Design the arm that carries one motor of a freestyle quadcopter; 1,200 are needed a year, and any arm must fit any of the four corners. In plan from the craft's centre, its root lies between two flat plates and keeps to its own quadrant. M3 bolts pass through at (22.5, 23.5) and (15.5, 4), and a ninth bolt at (0, 0) is shared by all four roots. The motor's axis is at (92.7, 123.0) mm. The motor is 34 mm across, has a shaft end that needs a 6.5 mm hole, and takes four M3 screws from below with 16 to 19 mm between opposite ones. It lifts with 20 N, and a crash can strike it sideways with 100 N. Wet grass and concrete are normal.

From outer bolt to motor is 122 mm, so bending rules. I rout the arm from 6 mm woven carbon-epoxy sheet, with one set of fibres along the arm and a 12.5 mm shank. Full thrust gives 2,440 N mm and 39 MPa across the outer bolt hole; the side blow gives about 83 MPa where the shank begins, and the sheet bears some 400 MPa along its fibres. Stiffness decides the sheet: in phenolic laminate, at about 7 GPa, the seat rises nearly 9 mm at 20 N. That tips the rotor by about 6°, too much for a craft that must answer sharply, so phenolic won't do. In carbon-epoxy, at about 50 GPa, the same outline rises about 1.2 mm and tips the rotor by 0.9°. Carbon conducts, so the motor's wires run along the arm in a sleeve.

The flanks flare in smooth arcs to root and pad, so no corner starts a crack. The root reaches to within 0.05 mm of both centre lines, and neighbouring roots butt and steady each other.

Four radial slots cover both screw spacings. Four prongs stand 1 to 2 mm outside the motor and meet flat concrete before it does when the arm lands on its side, and when the craft lands on its nose, tail or flank, which puts the arm 55 or 35° off end-on. Within about 12° of end-on, and from about 59 to 76° off it, they don't: there the motor reaches up to 1.6 mm past the line across the prongs' tips and takes the knock. The 1.5 mm chamfers are cut on both faces, which costs a second set-up but lets the arm be turned over for the neighbouring corners.

The part in CadQuery (millimetres):

```python
"""Arm. Chamfered on both faces, so that one arm serves all four corners.

The origin is on the outer bolt's axis, at the lower face, and x runs to the motor; places "in plan" are from the craft's centre.
"""

import math
import cadquery as cq

ARM_T = 6  # woven carbon-epoxy sheet, one set of its fibres along x
M3_HOLE = 3.2
DIAGONAL = 308
MOTOR_BEARING = 53  # degrees from the fore-and-aft line
MOTOR = (DIAGONAL / 2 * math.cos(math.radians(MOTOR_BEARING)), DIAGONAL / 2 * math.sin(math.radians(MOTOR_BEARING)))
MOTOR_SCREWS = (16, 19)  # motor seat: four M3, with 16 to 19 between opposite screws
SHAFT_RELIEF_D = 6.5
OUTER_BOLT = (22.5, 23.5)
INNER_BOLT = (15.5, 4)
ARM_L = math.dist(OUTER_BOLT, MOTOR)
ARM_ANGLE = math.atan2(MOTOR[1] - OUTER_BOLT[1], MOTOR[0] - OUTER_BOLT[0])
ARM_W = 12.5
SHANK = (12, ARM_L - 20.5)  # the straight part
ARM_CHAMFER = 1.5
CHAMFER_FADES = (16, 11)  # run-outs along the flares of root and pad
SIDE_PRONG = [(-5, 18.5), (-3.5, 18.5)]  # from the motor's axis
PAD_VALLEY, PAD_VALLEY_R = (3.5, 12), 10
END_PRONG = [(15, 11), (15.5, 9)]
PAD_NOTCH = 8.5
PRONG_R = 0.6
ROOT_GAP = 0.05  # from each root to the two centre lines
ROOT_CORNER = (12, 21.5)
ROOT = [(11.5, 18), (ROOT_GAP, 7), (ROOT_GAP, ROOT_GAP), (20, ROOT_GAP)]  # in plan; the four roots butt


def pair(*places):
    """Each place and its mirror about the centre line."""
    return [(x, side * y) for x, y in places for side in (1, -1)]


def on_arm(x, y):
    """A place in plan, in the arm's own coordinates."""
    dx, dy = x - OUTER_BOLT[0], y - OUTER_BOLT[1]
    c, s = math.cos(ARM_ANGLE), math.sin(ARM_ANGLE)
    return (dx * c + dy * s, dy * c - dx * s)


def nearest(x, y):
    """Selects the upright edge at a corner of the outline."""
    return cq.selectors.NearestToPointSelector((x, y, ARM_T / 2))


def arm_flanks():
    """The two sides of the shank, each as (side, root flare, pad flare); a flare starts at the shank."""
    flanks = []
    for side, root_end in ((1, ROOT_CORNER), (-1, ROOT[-1])):
        y = side * ARM_W / 2
        root = cq.Edge.makeTangentArc(
            cq.Vector(SHANK[0], y, 0), cq.Vector(-1, 0, 0), cq.Vector(*on_arm(*root_end), 0)
        )
        pad = cq.Edge.makeTangentArc(
            cq.Vector(SHANK[1], y, 0),
            cq.Vector(1, 0, 0),
            cq.Vector(ARM_L + SIDE_PRONG[0][0], side * SIDE_PRONG[0][1], 0),
        )
        flanks.append((side, root, pad))
    return flanks


def arm_outline():
    edges = []
    for side, root, pad in arm_flanks():
        edges += [root, pad, cq.Edge.makeLine(root.positionAt(0), pad.positionAt(0))]
        prongs = [cq.Vector(ARM_L + x, side * y, 0) for x, y in (*SIDE_PRONG, PAD_VALLEY, *END_PRONG)]
        edges += cq.Wire.makePolygon(prongs).Edges()
    edges.append(
        cq.Edge.makeThreePointArc(
            cq.Vector(ARM_L + END_PRONG[1][0], END_PRONG[1][1], 0),
            cq.Vector(ARM_L + PAD_NOTCH, 0, 0),
            cq.Vector(ARM_L + END_PRONG[1][0], -END_PRONG[1][1], 0),
        )
    )
    edges += cq.Wire.makePolygon([cq.Vector(*on_arm(*corner), 0) for corner in (ROOT_CORNER, *ROOT)]).Edges()
    return cq.Wire.assembleEdges(edges)


def chamfer_section(at, out, size):
    """What a chamfer of that size takes off the arm's upper edge."""
    at, up, over = at + cq.Vector(0, 0, ARM_T), cq.Vector(0, 0, 1), 0.5
    return cq.Wire.makePolygon(
        [
            at - out * (size + over) + up * over,
            at + out * over + up * over,
            at + out * over - up * (size + over),
        ],
        close=True,
    )


lofts = []
for side, *flares in arm_flanks():
    lofts.append(
        cq.Solid.makeLoft(
            [chamfer_section(flare.positionAt(0), cq.Vector(0, side, 0), ARM_CHAMFER) for flare in flares]
        )
    )
    for flare, fade, way in zip(flares, CHAMFER_FADES, (-side, side)):
        steps = [(k / 4 * fade / flare.Length(), ARM_CHAMFER - k / 4 * (ARM_CHAMFER + 0.1)) for k in range(5)]
        lofts.append(
            cq.Solid.makeLoft(
                [
                    chamfer_section(flare.positionAt(t), cq.Vector(0, 0, way).cross(flare.tangentAt(t)), size)
                    for t, size in steps
                ]
            )
        )
bevels = cq.Workplane().newObject(lofts).combine()
bevels = bevels.mirror("XY", (0, 0, ARM_T / 2), union=True)

arm = cq.Workplane().add(arm_outline()).toPending().extrude(ARM_T)
for x, y in pair(*SIDE_PRONG, *END_PRONG):
    arm = arm.edges(nearest(ARM_L + x, y)).fillet(PRONG_R)
for x, y in pair(PAD_VALLEY):
    arm = arm.edges(nearest(ARM_L + x, y)).fillet(PAD_VALLEY_R)
arm = arm.edges(nearest(*on_arm(*ROOT[0]))).fillet(2)

bolt_holes = (
    cq.Workplane()
    .pushPoints([on_arm(0, 0), on_arm(*OUTER_BOLT), on_arm(*INNER_BOLT)])
    .circle(M3_HOLE / 2)
    .extrude(ARM_T)
)
shaft_relief = cq.Workplane(origin=(ARM_L, 0, 0)).circle(SHAFT_RELIEF_D / 2).extrude(ARM_T)
motor_slots = (
    cq.Workplane(origin=(ARM_L, 0, 0))
    .polarArray(sum(MOTOR_SCREWS) / 4, 45, 360, 4)
    .slot2D((MOTOR_SCREWS[1] - MOTOR_SCREWS[0]) / 2 + M3_HOLE, M3_HOLE)
    .extrude(ARM_T)
)

result = arm.cut(bolt_holes).cut(shaft_relief).cut(motor_slots).cut(bevels)
```
